The lower half of a toy car's axle housing, which holds two mirrored wheel drives. 200,000 a year.

Datum: the axle at the car's centre line; x toward the bumper, y across, z down from the seam (mm).

- Wheel shafts run in flanged bushes, 6 mm outside, at |y| = 8 to 14 and 52.3 to 58.3. The flanges are 9 mm across, at |y| = 10.2 to 11.7 and 54.5 to 56.
- Two 2 mm gear pins, 43.4 mm long, lie at x = −12.6 and −22.1.
- Motors, 20.1 mm wide and 15.1 mm high, lie at x = −32.1, |y| = 22 to 47. They get warm. Each has a boss 6.15 mm across and 1.7 mm long on its inner end, and one 9.9 mm across and 2.3 mm long on its outer end.
- Gears reach up to 9.5 mm from their axes. They lie at |y| = 1.5 to 6.3 on the wheel shafts, 1.3 to 11.6 on the pin at x = −12.6 (where they reach only 4.4 mm up to |y| = 7.6, and 7.4 mm beyond), 7.4 to 19.7 on the pin at x = −22.1, and 12.5 to 17.5 on the motors.
- The upper half has pilots for 2.6 mm screws at (−13.5, ±46.5), (−34, 0), (20, ±12) and (45, ±8.5).
- The bumper's tongue, 26 mm wide and 2.4 mm thick, lies just above the seam from x = 39.7 outward. The screws at x = 45 pass through it.
- The floor is 42 mm below the axle; keep 18 mm free.
- A landing lifts each wheel with 120 N, anywhere from |y| = 72 to 96.
- Grease must stay in.

All the axes lie in the seam, so each shaft, pin and motor can be laid in from above. That makes the lower half a tray of half-round seats, moulded in ABS with 1.6 mm walls.

The seats are cut into cross ribs with chamfered mouths, which guide the parts in. When a landing lifts a wheel, the shaft tips about its outer bush and presses the inner one down with up to 120 × 40.7 / 44.3 = 110 N. The 1.5 mm rib there sees 110 / (6 × 1.5) = 12 MPa, which ABS takes.

The shell follows the gears and motors in humps and is 20 mm deep at most, so 22 mm stays free below.

Seven screws enter from below through 5.6 mm wells. Their heads sit 1.6 mm from the seam, so short screws reach the upper half. A lip 1 mm high along the seam keeps the grease in; it is left out over 26.6 mm at the nose, where the bumper's tongue lies. Two slots under each motor let air in.

The part in CadQuery (millimetres):

```python
"""Lower housing."""

from math import radians, tan
import cadquery as cq

WALL = 1.6
THIN = 1.4
DRAFT = 1
CLEAR, WELL_D = 2.9, 5.6  # for 2.6 tapping screws
SIDES = (1, -1)
PIN_D = 2
STAGES = ((0.5, 10, 30), (0.5, 10, 28), (0.6, 12, 30))  # module and teeth; 21:1
CENTRES = [module * (a + b) / 2 for module, a, b in STAGES]
SECOND_X, FIRST_X, MOTOR_X = -CENTRES[2], -CENTRES[2] - CENTRES[1], -sum(CENTRES)
GEAR_PIN = 43.4
FIRST_Y = 7.4
MOTOR_Y, CAN_D, CAN_FLATS, CAN_LENGTH = 22, 20.1, 15.1, 25  # size 130
CAN_NOSE_D = 6.15
CAN_TAIL_D = 9.9
VENT_Y = (25.5, 29.5)
BUSH_D = 6
BUSH_FLANGE = (9, 2.2, 3.7)
BUSH_Y = (8, 52.3)
LEAD_IN = 0.35
HOUSING_END, NOSE_END = 58, 50.5
HUMPS = (
    (-41.5, 41.5, 22.5, 20, 15, 11),
    (6, 33.5, 30, 17, 11.5, 3),
    (-30, 11.5, HOUSING_END, 11, 5, 3),
    (MOTOR_X - 13, MOTOR_X + 13, HOUSING_END - 0.5, 13, 11, 11),
    (30, NOSE_END, 21.5, 7, 2.5, 2.5),
)
SCALLOPS, SCALLOP_R, SCALLOP_Y = ((1, 13.5), (-14, 14)), 9, (36, 43, 50)
MOTOR_SCALLOP_R = 14.8
FIN_Y, FIN_END, FIN_TOP = (37, 47), 29, 6
CASE_SCREWS = ((-13.5, 46.5), (-13.5, -46.5), (-34, 0), (20, 12), (20, -12))
NOSE_SCREWS = ((45, 8.5), (45, -8.5))
TONGUE_HALF = 13


def block(x0, x1, y0, y1, z0, z1, taper=DRAFT):
    """The rectangle at z0, extruded to z1 with draft."""
    return (
        cq.Workplane("XY", origin=((x0 + x1) / 2, (y0 + y1) / 2, z0))
        .rect(x1 - x0, y1 - y0)
        .extrude(z1 - z0, taper=taper)
    )


def post(at, d, z0, z1):
    """A round boss or hole of diameter d at z0, widening toward z1."""
    length = z1 - z0
    cone = cq.Solid.makeCone(d / 2, d / 2 + length * tan(radians(DRAFT)), length, cq.Vector(*at, z0))
    return cq.Workplane(obj=cone)


def hole_across(x, d, y0, y1):
    return cq.Workplane("XZ", origin=(x, y0, 0)).circle(d / 2).extrude(y0 - y1)


def hump(x0, x1, y0, y1, height, front, rear):
    """A rounded side profile, carried across from y0 to y1, with draft on all its walls."""
    foot = -3
    out = -foot * tan(radians(DRAFT))
    return (
        block(x0 - out, x1 + out, y0 - out, y1 + out, foot, height)
        .faces(">Z").edges(">X").fillet(front)
        .faces(">Z").edges("<X").fillet(rear)
    )


def housing_form(depth):
    form = cq.Workplane("XY")
    for x0, x1, half, height, front, rear in HUMPS:
        form = form.union(
            hump(x0 + depth, x1 - depth, depth - half, half - depth, height - depth, front - depth, rear - depth)
        )
    return form


def seam_plan(depth, z0, z1):
    plan = cq.Workplane("XY")
    for x0, x1, half, *_ in HUMPS:
        plan = plan.union(block(x0 + depth, x1 - depth, depth - half, half - depth, z0, z1, 0))
    return plan


def seam_band(outer, inner, z0, z1):
    """A strip along the seam, between two depths under the skin."""
    return seam_plan(outer, z0, z1).cut(seam_plan(inner, z0 - 1, z1 + 1))


def seat_mouth(x, width, y0, y1):
    """The lead-in of a seat, where it opens to the seam."""
    low, high = -0.1, 2 * LEAD_IN
    a, b = width / 2 + LEAD_IN - low, width / 2 + LEAD_IN - high
    return (
        cq.Workplane("XZ", origin=(x, y0, 0))
        .polyline([(-a, low), (a, low), (b, high), (-b, high)])
        .close()
        .extrude(y0 - y1)
    )


def housing_rib(x0, x1, y0, y1):
    """Its free edge is chamfered, to guide flanges, hubs and cans in between the ribs."""
    loops = [
        [(x0 + i, y0 + i, z), (x1 - i, y0 + i, z), (x1 - i, y1 - i, z), (x0 + i, y1 - i, z)]
        for z, i in ((0, 0.25), (0.6, 0), (21, -20.4 * tan(radians(0.6))))
    ]
    sides = [(a[k - 1], a[k], b[k], b[k - 1]) for a, b in zip(loops, loops[1:]) for k in range(4)]
    faces = [
        cq.Face.makeFromWires(cq.Wire.makePolygon([cq.Vector(*p) for p in points], close=True))
        for points in (loops[0], loops[-1], *sides)
    ]
    return cq.Workplane(obj=cq.Solid.makeSolid(cq.Shell.makeShell(faces)))


inner = BUSH_Y[0] + BUSH_FLANGE[2] + 0.1
outer = BUSH_Y[1] + BUSH_FLANGE[1] - 0.15
tail = MOTOR_Y + CAN_LENGTH + 0.2
ribs = [(-32.5, 11, -0.9, 0.9)]
for x0, x1, y0, y1 in (
    (FIRST_X - 4.5, FIRST_X + 4.5, FIRST_Y - 1.6, FIRST_Y - 0.3),
    (SECOND_X + 1.5, 6.6, inner, inner + 1.5),
    (-6.6, -5.4, inner + 1, MOTOR_Y - 1),
    (5.3, 6.5, inner + 1, MOTOR_Y - 1),
    (-47, 11, MOTOR_Y - 2, MOTOR_Y),
    (FIRST_X + 0.5, SECOND_X + 2.5, MOTOR_Y - 0.1, MOTOR_Y + 1.4),
    (-8, 11, outer - 1.3, outer),
    (-12.5, 11, 44, 45.2),
    (-47, -20, 33, 34.2),
    (-47, -20, 40, 41.2),
    (-47, -14.5, tail, tail + 1.3),
):
    ribs += [(x0, x1, y0, y1), (x0, x1, -y1, -y0)]

inside = cq.Workplane("XY")
for rib in ribs:
    inside = inside.union(housing_rib(*rib))
for at in CASE_SCREWS + NOSE_SCREWS:
    inside = inside.union(post(at, WELL_D + 2.4, 0, 21))
inside = inside.intersect(housing_form(WALL / 2))

half = housing_form(0)
for side in SIDES:
    for y in SCALLOP_Y:
        r = MOTOR_SCALLOP_R
        rounding = SCALLOP_R + r - 11
        half = half.union(hump(MOTOR_X - r, MOTOR_X + r, side * y - 0.9, side * y + 0.9, r, rounding, rounding))
        for x, top in SCALLOPS:
            half = half.union(
                hump(x - SCALLOP_R, x + SCALLOP_R, side * y - 0.8, side * y + 0.8, top, SCALLOP_R - 1, SCALLOP_R - 1)
            )
    for y in FIN_Y:
        half = half.union(hump(8, FIN_END, side * y - 1.1, side * y + 1.1, FIN_TOP, 5.5, 1))
    half = half.union(block(8, FIN_END - 0.5, *sorted((side * 28, side * (FIN_Y[1] + 0.5))), -1, THIN))

half = (
    half.cut(housing_form(WALL))
    .cut(block(-70, 70, -70, 70, -10, 0, 0))
    .union(inside)
    .union(seam_band(1, WALL - 0.02, -1, 0.2))
    .cut(block(NOSE_END - 3, NOSE_END + 1, -TONGUE_HALF - 0.3, TONGUE_HALF + 0.3, -2, 0, 0))
)

for at in CASE_SCREWS + NOSE_SCREWS:
    half = half.cut(post(at, WELL_D, WALL, 22))
half = half.cut(
    cq.Workplane("XY", origin=(0, 0, -1)).pushPoints(CASE_SCREWS + NOSE_SCREWS).circle(CLEAR / 2).extrude(4)
)

# air comes in under the motors, and leaves with their leads
for y in VENT_Y:
    for side in SIDES:
        half = half.cut(block(MOTOR_X - 4, MOTOR_X + 4, side * y - 1, side * y + 1, 9, 15))

for x in (FIRST_X, SECOND_X):
    end = GEAR_PIN / 2 + 0.3
    half = half.cut(hole_across(x, PIN_D + 0.04, -end, end)).cut(seat_mouth(x, PIN_D, -end, end))

for side in SIDES:
    half = half.cut(hole_across(0, BUSH_D + 0.04, side * 5, side * (HOUSING_END + 2)))
    half = half.cut(seat_mouth(0, BUSH_D, side * 5, side * (HOUSING_END - WALL - 0.3)))

    can_start, can_end = side * (MOTOR_Y + 2), side * (MOTOR_Y + 22)
    flats = cq.Workplane("XY", origin=(MOTOR_X, side * (MOTOR_Y + 12), 0)).box(CAN_D + 2, 30, CAN_FLATS + 0.1)
    half = half.cut(hole_across(MOTOR_X, CAN_D + 0.1, can_start, can_end).intersect(flats))
    half = half.cut(seat_mouth(MOTOR_X, CAN_D + 0.1, can_start, can_end))

    for d, y0, y1 in ((CAN_NOSE_D + 0.1, 18, 24), (CAN_TAIL_D + 0.1, 45, 50)):
        half = half.cut(hole_across(MOTOR_X, d, side * y0, side * y1))
        half = half.cut(seat_mouth(MOTOR_X, d, side * y0, side * y1))

result = half
```
